To draw 15 m³ of pool water an hour upward through a cleaner's filters, a propeller is needed for a motor that turns anticlockwise, seen from above, at 2,800 rpm and gives 0.2 N m, or 0.4 N m at its peak. The shaft is 8 mm thick; from the start of its flat, taken as zero, the flat lies 3 mm from the axis up to the shaft's end at 19.5 mm, where there is an M4 thread, and the surrounding duct narrows from 62 to 61.5 mm over the first 22 mm. Sand and bits of leaf come through now and then, the water is chlorinated, and 40,000 are made a year.

Round a 15 mm hub the duct leaves 2,840 mm², so 15 m³/h means 1.5 m/s. A pitch of 62 mm at 2,800 rpm advances 2.9 m/s. About half of that is left for slip and for the resistance of the filters; the true flow has to be tested.

The diameter is 59 mm, which leaves at least 1.2 mm to the duct, so that grit passes without jamming. Three blades each sweep 95°. Being less than 120°, they do not overlap seen from above, and the mould opens straight along the axis without slides.

Glass-filled PP keeps the thin blades stiff and does not swell in water. The hub is 22 mm high. Its D-shaped bore takes the torque on the shaft's flat, and its 2.5 mm roof rests on the shaft's end, where a screw holds it.

The model, in CadQuery:

```python
"""Propeller."""

import math
import cadquery as cq


def tan(angle):
    return math.tan(math.radians(angle))


WALL = 2.5
SHUT_OFF = 3  # lean of the faces on which the halves of a mould meet
SHAFT_D = 8
SHAFT_FLAT = 3
PROP_H = 22
PROP_D = 59
PROP_HUB = 15
PROP_PITCH = 62
PROP_SWEEP = 95
PROP_BLADES = 3


def peg(d, height, draft):
    """A round peg or hole of diameter d at its foot; it narrows upward by the draft."""
    return cq.Workplane(obj=cq.Solid.makeCone(d / 2, d / 2 - height * tan(draft), height))


def blade(below, above, inner=PROP_HUB / 2 - 1, outer=PROP_D / 2):
    """A band of the propeller's helix between two heights."""
    section = cq.Wire.makePolygon(
        [(inner, 0, below), (outer, 0, below), (outer, 0, above), (inner, 0, above)], close=True
    )
    turns = [PROP_SWEEP * k / 6 for k in range(7)]
    return cq.Workplane(
        obj=cq.Solid.makeLoft(
            [section.moved(cq.Location((0, 0, 3 + PROP_PITCH * a / 360), (0, 0, 1), -a)) for a in turns]
        )
    )


def under_blade(top, inner, outer):
    """All that lies under a blade, up to top from its middle; at the blade's upper end it leans outward."""
    height = 3 + PROP_PITCH * PROP_SWEEP / 360 + top
    wedge = (
        cq.Workplane("YZ", origin=(inner, 0, 0))
        .polyline([(0, height), (0, height - PROP_H), (-PROP_H * tan(SHUT_OFF), height - PROP_H)])
        .close()
        .extrude(outer - inner)
        .rotate((0, 0, 0), (0, 0, 1), -PROP_SWEEP)
    )
    return blade(top - PROP_H, top, inner, outer).union(wedge)


def for_each_blade(body):
    """The body, repeated around the shaft."""
    return cq.Workplane().newObject(
        [
            solid.rotate((0, 0, 0), (0, 0, 1), 360 * k / PROP_BLADES)
            for k in range(PROP_BLADES)
            for solid in body.solids().vals()
        ]
    )


# the hub tapers away from the blades on both of their sides
upper_hub = peg(PROP_HUB, PROP_H, 0.7)
lower_hub = under_blade(0, PROP_HUB / 2 - 2, PROP_HUB).intersect(peg(PROP_HUB + 0.1, PROP_H, -0.7))

flat = SHAFT_FLAT + 0.22
bore = peg(SHAFT_D + 0.45, PROP_H - WALL, 0.7).intersect(
    cq.Workplane().center((flat - 6) / 2, 0).rect(flat + 6, 12).extrude(PROP_H, taper=0.65)
)

propeller = (
    upper_hub.union(for_each_blade(blade(-1.1, 1.1)))
    .union(for_each_blade(lower_hub))
    .cut(bore)
    .cut(cq.Workplane().circle(4.3 / 2).extrude(PROP_H))
)

result = propeller
```
